- Guides a sprung brake cylinder along two rods, and takes the springs' thrust.
- Datum: cylinder axis. The 9.5 mm rods lie 31 mm out, 11 mm above and below it.
- Springs around the rods, 20 mm outside and 12 mm inside, press on the face with up to 1.5 kN each.
- The cylinder's rubber boot, 43.2 mm in diameter, must pass.
- A bracket wall stands 38 mm out, up to 19 mm above the axis, with grooves of 11.5 mm radius around the rods. Above it a rib, 38 to 46 mm out and 19 to 29 mm up, must stop this part at the end of its travel.
- A carrier plate, 24 to 28 mm out and 24 to 64 mm up, ends square against the face.
- On assembly, the bracket and its rods must shift 0.7 mm sideways.
- 8,000 a year, one shape for all four places.

All the features lie in one outline, so I laser-cut it from 10 mm S355 and weld it to the carrier plate.

Thickness comes from the springs: together they push 3 kN at the height of the axis, 24 mm below the plate's edge. The lug is about 22 mm wide there, so it bends with 72,000 / 375 = 190 MPa. In 6 mm plate this would be over 500 MPa, and it would yield.

Round lands of 20 mm diameter give each spring its full seat, and fit the bracket's grooves with 1.5 mm to spare. The 11 mm holes leave 0.7 mm around the rods for the sideways shift, yet stay smaller than the spring's inside. A cut of 22.5 mm radius clears the boot. A heel, 43 mm out, catches the bracket's rib.

The part in FreeCAD (millimetres):

```python
"""Carrier lug."""

import FreeCAD as App
import Part
from FreeCAD import Vector

PLATE = 5
CASE_Y = 51
WALL_Y = CASE_Y - PLATE
BASE_H = 38
BASE_T = 8
LUG = 10
ROD_Y = 31
ROD_DZ = 11
CARRIER_Y = 24
CARRIER_TOP = 64
TAB_Y = 22.5
OVERLOAD_D = 20
LUG_HOLE = 11  # leaves 0.7 around the rods, so that the bracket can shift sideways on assembly

X = Vector(1, 0, 0)

outer, heel, land, neck = WALL_Y - BASE_T - 1.5, WALL_Y - 3, CARRIER_Y - 5, BASE_H / 2 - 2
rods = [(ROD_Y, -ROD_DZ), (ROD_Y, ROD_DZ)]

profile = [(land, -BASE_H / 2), (outer, -BASE_H / 2), (outer, neck), (heel, neck + 9), (heel, neck + 16),
           (land + 14, CARRIER_TOP), (land, CARRIER_TOP)]
points = [Vector(-LUG / 2, y, z) for y, z in profile]
lug = Part.Face(Part.makePolygon(points + points[:1])).extrude(X * LUG)
lug = lug.makeFillet(2, [e for e in lug.Edges if e.BoundBox.XLength > LUG / 2])

bosses = [Part.makeCylinder(OVERLOAD_D / 2, LUG, Vector(-LUG / 2, y, z), X) for y, z in rods]
lug = lug.multiFuse(bosses).removeSplitter()
for y, z in rods:
    lug = lug.cut(Part.makeCylinder(LUG_HOLE / 2, 2 * LUG, Vector(-LUG, y, z), X))
lug = lug.cut(Part.makeCylinder(TAB_Y, 2 * LUG, Vector(-LUG, 0, 0), X))  # clears barrel and boot

result = lug.removeSplitter()
Part.show(result)
```
